- The floating part of a drone's camera mount. It hangs from four soft mounts and carries the pan motor under it.
- Datum: the pan axis, with the motor's mounting face at z = 0 and up as positive.
- Soft mounts: at (±11.5, ±11.5), necks 6 mm across, grooves for 1.4 mm.
- Motor: 14 mm across, two M1.4 screws from above at (±4.5, 0), hollow shaft. The looms' plugs need a way of 9 × 3.6 mm along the axis.
- The motor's own wires rise past its side at y = −11.
- Pan stop: a lug on the turning arm stands up through z = 0 to 1.4 on the +y side, from radius 9 to 11.2 and 2.4 wide. It must be stopped at ±30°.
- Loads: 30 g hanging, 1.5 N in a hard landing, 5 mN·m against the stop.
- Made 60,000 times a year.

Everything that moves the camera hangs from this plate, so it has to be stiff and light. PA6-GF30, injection moulded, gives that at the 1.4 mm set by the mounts' grooves.

The outline is a 31.6 mm square with rounded corners, just enough to surround the four 6 mm mount holes. A ring below, 1.2 mm deep with a bore of 14.15 mm, centres the motor, so its screws only have to clamp.

The central slot is 3.6 mm wide and 9 long. I lay its length along y, because the motor screws stand on the x axis and need the material beside them. A second slot at y = −11 passes the motor's own wires, and there are two more at the sides.

The pan stop costs no extra piece: the lug swings in a curved window. The lug takes up 7.7° to each side of its middle, so the window reaches 37.7° each way to stop it at 30°. It touches with its inner corner, 9.1 mm from the axis, so the load there is only about 5 / 9.1 = 0.55 N.

CAD program (build123d, mm):

```python
"""Gimbal plate. The floating plate that carries the yaw motor; z = 0 is the motor's seat."""

import math
from build123d import *

DRAFT = 0.6
PLAY = 0.15
CLEAR = {1.4: 1.6, 1.7: 1.9, 2: 2.2}
YAW_RANGE = (-25, 25)
OVERRUN = 5  # the hard stop lies so many degrees past each end of the range
GIMBAL_MOTOR_R = 7
GIMBAL_MOTOR_HOLE = 4.5
MOTOR_WALL = 1.4
PLUG_WAY = (9, 3.6)
YAW_LUG = (9, 11.2)
YAW_LUG_HALF = 1.2
DAMPERS, PLATE_HALF = [(x, y) for x in (-11.5, 11.5) for y in (-11.5, 11.5)], 15.8
DAMPER_NECK = 6


def outline(points):
    """A face through corners (x, y) or (x, y, radius); a radius of 99 arches nearly the whole of both sides."""
    corners, spans, edges = [Vector(*p[:2]) for p in points], [], []
    for k, (point, at) in enumerate(zip(points, corners)):
        back, on = corners[k - 1] - at, corners[(k + 1) % len(corners)] - at
        radius, half = point[2] if len(point) > 2 else 0, math.radians(back.get_angle(on)) / 2
        if not radius:
            spans.append([at])
            continue
        room = min(back.length, on.length)
        reach = 0.85 * room if radius == 99 else min(radius / math.tan(half), 0.48 * room)
        crest = (back.normalized() + on.normalized()).normalized() * reach * (1 - math.sin(half)) / math.cos(half)
        spans.append([at + back.normalized() * reach, at + crest, at + on.normalized() * reach])
    for before, span in zip(spans[-1:] + spans, spans):
        edges.append(Edge.make_line(before[-1], span[0]))
        edges += [Edge.make_three_point_arc(*span)] if len(span) > 1 else []
    face = Face(Wire(edges))
    return face if face.normal_at().Z > 0 else -face


def span(x0, x1, y0, y1, radius=0):
    return [(x0, y0, radius), (x1, y0, radius), (x1, y1, radius), (x0, y1, radius)]


def around(x, y, width, height, radius=0):
    return span(x - width / 2, x + width / 2, y - height / 2, y + height / 2, radius)


def disc(x, y, diameter):
    return Face(Wire.make_circle(diameter / 2, Plane((x, y, 0))))


def prism(sketch, start, end, taper=DRAFT, along="z"):
    """A sketch extruded from start to end, narrowing by taper. Its coordinates are (x, y) along z, (x, z) along y and (y, z) along x."""
    plane, way = {"x": (Plane.YZ, 1), "y": (Plane.XZ, -1), "z": (Plane.XY, 1)}[along]
    base, pull = plane.offset(way * start), plane.z_dir * math.copysign(1, way * (end - start))
    with BuildPart() as tool:
        extrude(base * (outline(sketch) if isinstance(sketch, list) else sketch), abs(end - start), dir=pull)
        if taper:
            draft([f for f in tool.faces() if abs(f.normal_at().dot(pull)) < 0.5], Plane(base.origin, z_dir=pull), taper)
    return tool.part.solid()


def pins(places, diameter, start, end, taper=DRAFT, along="z"):
    return [prism(disc(*at[:2], diameter), start, end, taper, along) for at in places]


def pad(*shape, **how):
    add(prism(*shape, **how))


def pocket(*shape, **how):
    add(prism(*shape, **how), mode=Mode.SUBTRACT)


def bosses(*shape, **how):
    add(pins(*shape, **how))


def holes(places, diameter, start, end, taper=0, along="z"):
    add(pins(places, diameter, start, end, taper, along), mode=Mode.SUBTRACT)


def sector(inner, outer, half):
    """Part of a ring, so many degrees to each side of +y."""
    at = lambda radius, angle: (radius * math.sin(math.radians(angle)), radius * math.cos(math.radians(angle)))
    with BuildSketch() as part:
        with BuildLine():
            for radius in (inner, outer):
                ThreePointArc(*(at(radius, angle) for angle in (-half, 0, half)))
            for angle in (-half, half):
                Line(at(inner, angle), at(outer, angle))
        make_face()
    return part.face()


def slots(places, width, height, start, end, radius=0.4, along="z"):
    add([prism(around(x, y, width, height, radius), start, end, 0, along) for x, y in places], mode=Mode.SUBTRACT)


MOTOR_SCREWS = [(-GIMBAL_MOTOR_HOLE, 0), (GIMBAL_MOTOR_HOLE, 0)]
YAW_LUG_ANGLE = math.degrees(math.asin(YAW_LUG_HALF / YAW_LUG[0]))

with BuildPart() as part:
    pad(around(0, 0, 2 * PLATE_HALF, 2 * PLATE_HALF, 4.3), 0, MOTOR_WALL)
    bosses([(0, 0)], 2 * GIMBAL_MOTOR_R + 2.4, 0, -1.2)
    holes([(0, 0)], 2 * GIMBAL_MOTOR_R + PLAY, 0, -1.2)
    holes(DAMPERS, DAMPER_NECK, 0, MOTOR_WALL)
    holes(MOTOR_SCREWS, CLEAR[1.4], 0, MOTOR_WALL)
    slots([(0, 0)], *PLUG_WAY[::-1], 0, MOTOR_WALL, 0.8)
    slots([(0, -11)], 10, 3.6, 0, MOTOR_WALL, 1.5)
    # the yaw arm's lug swings in this window
    pocket(sector(YAW_LUG[0] - 0.4, YAW_LUG[1] + 0.5, YAW_RANGE[1] + OVERRUN + YAW_LUG_ANGLE), 0, MOTOR_WALL, 0)
    slots([(11, 0), (-11, 0)], 3.6, 10, 0, MOTOR_WALL, 1.5)

result = part.part
```
